- Sets the height of a grinder's front roller: it slides on the inside of the housing wall, 2 mm up and 30 mm down from centre, and is then clamped. The travel must end at firm stops.
- Datum: the wall's inner face and the lower clamp stud, with the slide at centre height.
- Two M10 studs come through the wall, 64 mm apart, one above the other. They screw into a bar 20 wide, 12 thick and 92 long, which presses the slide to the wall.
- The roller's pivot block, 35 wide and 45 high, sits 32 mm behind the studs and 39 mm above the lower one.
- An upright M10 screw raises the slide. It stands 60 mm ahead of the studs and 12 mm from the wall; a collar on it starts 88 mm above the datum stud.
- The belt's edge runs 25 mm from the wall. The fixed platen under the belt is wider, and its edge lies 23 mm from the wall.
- Load: 500 + 200 = 700 N backward, 46 mm from the wall.
- Grit; 400 a year.

Slide, guide and nut are one piece of 20 mm S235 plate, which passes the belt's edge with 5 mm to spare and the platen's with 3 mm. The outline is laser cut, the way is milled and the part is blackened, since paint would wear off a sliding face.

- **Way:** 20.2 mm wide and 13 deep. It guides the 20 mm bar and sinks it 1 mm below the face, and leaves a 7 mm web to clamp.
- **Slots:** 10.2 mm wide for the studs. The lower one is closed at both ends and stops the travel at 2 mm up and 30 down. The upper one runs out at the top edge.
- **Length:** 700 N x 46 mm = 32 N m tries to lift the front edge. The plate reaches 52 mm behind the studs, so 32 / 0.052 = 620 N of clamping holds it.
- **Nose:** it reaches 32 mm forward and carries 24 mm of M10 thread. Its top lies 3 mm under the collar, so it still clears when the slide is 2 mm up.
- **Rear land:** 42 mm wide, which leaves room for the pivot block and its welds.

CAD program (CadQuery, mm):

```python
"""Height slide, at centre height.

x = 0 is the wall's inner face, y runs backward and z up; the lower clamp stud lies at y = -312, z = 138.
"""

import cadquery as cq

HALF, WALL = 80, 5
INSIDE = HALF - WALL
CLAMP_Y = -312
CLAMP_Z = (138, 202)
CLAMP_BAR_W = 20
LIFT_X = -63
LIFT_Y = -372
LIFT_COLLAR_Z = 226
LIFT_RANGE = (-30, 2)  # travel of the slide from centre height
LIFT_NUT_Y, LIFT_NUT_Z = (LIFT_Y - 18, LIFT_Y + 22), (LIFT_COLLAR_Z - 27, LIFT_COLLAR_Z - 3)
LIFT_SLIDE_Y = (-358, -260)
LIFT_SLIDE_Z = (115, 231)
LIFT_SLIDE_T = 20
LIFT_WEB = 7
LIFT_WAY_Y, LIFT_SLOT_W = (CLAMP_Y - CLAMP_BAR_W / 2 - 0.1, CLAMP_Y + CLAMP_BAR_W / 2 + 0.1), 10.2


def span(ends):
    return ends[1] - ends[0]


(y0, y1), (z0, z1), (nose, root), (under, over), t = LIFT_SLIDE_Y, LIFT_SLIDE_Z, LIFT_NUT_Y, LIFT_NUT_Z, LIFT_SLIDE_T
slide = (
    cq.Workplane("YZ")
    .moveTo(y0 + 3, z0)
    .lineTo(y1 - 3, z0)
    .tangentArcPoint((y1, z0 + 3), relative=False)
    .lineTo(y1, z1 - 3)
    .tangentArcPoint((y1 - 3, z1), relative=False)
    .lineTo(root + 3, z1)
    .tangentArcPoint((root, z1 - 3), relative=False)
    .tangentArcPoint((root - 5, over), relative=False)
    .lineTo(nose + 3, over)
    .tangentArcPoint((nose, over - 3), relative=False)
    .lineTo(nose, under + 3)
    .tangentArcPoint((nose + 3, under), relative=False)
    .lineTo(y0 - 5, under)
    .tangentArcPoint((y0, under - 5), relative=False)
    .lineTo(y0, z0 + 3)
    .tangentArcPoint((y0 + 3, z0), relative=False)
    .close()
    .extrude(t)
)

# way of the clamp bar
way = cq.Workplane("XY", origin=(LIFT_WEB, LIFT_WAY_Y[0], z0)).box(
    t - LIFT_WEB, span(LIFT_WAY_Y), span(LIFT_SLIDE_Z), centered=False
)
slots = (
    cq.Workplane("YZ")
    .pushPoints([(CLAMP_Y, z - sum(LIFT_RANGE) / 2) for z in CLAMP_Z])
    .slot2D(span(LIFT_RANGE) - 0.2 + LIFT_SLOT_W, LIFT_SLOT_W, 90)
    .extrude(t)
)
nut_hole = (
    cq.Workplane("XY", origin=(LIFT_X + INSIDE, LIFT_Y, under))
    .circle(10 / 2)
    .extrude(span(LIFT_NUT_Z))
)

result = slide.cut(way).cut(slots).cut(nut_hole)
```
